For a toy robot's hand, posed by rolling at the wrist, we need the half that carries the fingers; a child may pull on one of them with 90 N. Measured from the wrist face along the hand's axis, the forearm's end wall is 1.3 mm thick with a 4.2 mm bore, and a rubber pad waits inside it with its face 2.1 mm up, to be squeezed about 0.3 mm for friction; the elbow is centred on the same axis, 11 mm up. The other half meets this one on a plane through the axis and brings a thumb with its tip 4.9 mm off the axis and 15.9 mm down, a central pin 1.8 mm across and 1.5 mm long at 2.55 mm down, and two 1.4 mm screws that reach 3.6 mm past the joint, 3.3 mm either side of the pin; 100,000 a year, alike for left and right.

The hand has to turn in the forearm's wall, so it is moulded in acetal, which needs no grease. Half of a headed peg grows out of the palm: 4 mm across, with a head of 6.4 mm that starts 1.45 mm up and ends at 2.55. That leaves 0.15 mm of play over the wall, and the pad is squeezed 0.3 mm once this is taken up.

Three fingers stand at 0° and ±60° round a 12.6 mm palm, the middle one opposite the thumb. This symmetry lets one hand serve both sides. Each finger is 3.2 mm thick with a knuckle, and necks to 2.5 mm where it leaves the palm. Pulled along its length it sees 90 / 4.9 = 18 MPa there, but a pull in line with the elbow passes about 2 mm off its middle, adds about 120 and would bend it for good; whether it stays on is to be tested.

All three lie clear of the joint plane, so the mould needs no slide; the core steps up under the middle finger. The screws cut into 1.1 mm pilots, 4.1 mm deep. The pin's hole runs 4.5 mm deep, which also cores the solid palm.

CAD program (CadQuery, mm):

```python
"""Hand back."""

from math import cos, radians, sin, tan
import cadquery as cq

DRAFT = 1.5
FINE_DRAFT = 0.7
PLAY = 0.1  # across the pin in its hole
HAND_SCREW = (1.4, 5, 1.1, 1.6, 3)  # into acetal
CUFF_WALL = 1.3
WRIST_D, WRIST_HEAD_D, WRIST_HEAD_T = 4, 6.4, 1.1  # headed peg
WRIST_TOP = CUFF_WALL + 0.15 + WRIST_HEAD_T  # of the peg, over the wrist
PALM_D, PALM_L = 12.6, 5.1
HAND_SCREW_X = 3.3
HAND_PIN_D = 1.8
HAND_SCREWS = [(HAND_SCREW_X, -PALM_L / 2), (-HAND_SCREW_X, -PALM_L / 2)]
FINGER = [(4.7, -4.2), (5.8, -9.4), (4.9, -15.9)]  # root, knuckle and tip: radius, Y
FINGER_D, FINGER_SPREAD, FINGER_TIP = 3.2, 60, 3


def slope(angle):
    return tan(radians(angle))


def pin(d, length, x, y, draft=DRAFT):
    """A round up from Z 0, d across at its foot; it narrows upward by the draft."""
    tip = d / 2 - length * slope(draft)
    return cq.Workplane(obj=cq.Solid.makeCone(d / 2, tip, length, cq.Vector(x, y, 0), cq.Vector(0, 0, 1)))


def lathe(points):
    return cq.Workplane("XZ").polyline(points).close().revolve(360, (0, 0, 0), (0, 1, 0))


def placed(solid, origin, direction):
    """The solid with its foot at origin and its Z along direction."""
    return cq.Workplane(obj=solid.val().moved(cq.Location(cq.Plane(origin, None, direction))))


def finger_points(angle):
    """Root, knuckle and tip of the finger that stands so many degrees round the palm from +Z."""
    return [cq.Vector(r * sin(radians(angle)), y, r * cos(radians(angle))) for r, y in FINGER]


def finger(angle):
    """A finger in one piece: three lengths, and a barrel on its knuckle."""
    root, knuckle, tip = finger_points(angle)
    r, first, second = FINGER_D / 2, (knuckle - root).Length, (tip - knuckle).Length - FINGER_TIP
    end = (
        cq.Workplane("XY", origin=(0, 0, second - 0.2))
        .circle((FINGER_D - 0.5) / 2)
        .extrude(FINGER_TIP + 0.2)
        .faces(">Z")
        .edges()
        .fillet(1.1)
    )
    upper = lathe([(0, 0), (r - 0.4, 0), (r - 0.3, 2.2), (r, 2.5), (r, first), (r - 0.3, first + 0.3), (0, first + 0.3)])
    lower = lathe([(0, -0.6), (r - 0.3, -0.6), (r - 0.05, 0.5), (r - 0.1, second - 0.1), (r - 0.35, second + 0.1), (0, second + 0.1)])
    barrel = lathe([(0, -1.3), (0.85, -1.25), (1.15, -0.95), (1.15, 0.95), (0.85, 1.25), (0, 1.3)])
    outward = cq.Vector(root.x, 0, root.z).normalized()
    return (
        placed(upper, root, knuckle - root)
        .union(placed(lower.union(end), knuckle, tip - knuckle))
        .union(placed(barrel, knuckle + outward * 1.2, cq.Vector(0, 1, 0)))
    )


def hand_half(angles):
    """Half of the round palm and of its headed wrist peg, with the fingers at those angles."""
    r, peg, head = PALM_D / 2, WRIST_D / 2, WRIST_HEAD_D / 2
    under = WRIST_TOP - WRIST_HEAD_T
    hand = (
        cq.Workplane("XY")
        .polyline([(0, 0.2 - PALM_L), (r - 0.3, -PALM_L), (r, 0.3 - PALM_L), (r, -0.2), (peg, -0.05), (peg, under), (head, under + 0.05),
                   (head, WRIST_TOP - 0.25), (head - 0.2, WRIST_TOP - 0.1), (0, WRIST_TOP)])
        .close()
        .revolve(180, (0, 0, 0), (0, -1, 0))
    )
    for angle in angles:
        hand = hand.union(finger(angle))
    return hand


hand = hand_half((0, FINGER_SPREAD, -FINGER_SPREAD))
hand = hand.cut(pin(HAND_PIN_D + PLAY, 4.5, 0, -PALM_L / 2, 1))
for x, y in HAND_SCREWS:
    hand = hand.cut(pin(HAND_SCREW[2], 4.1, x, y, FINE_DRAFT))

result = hand
```
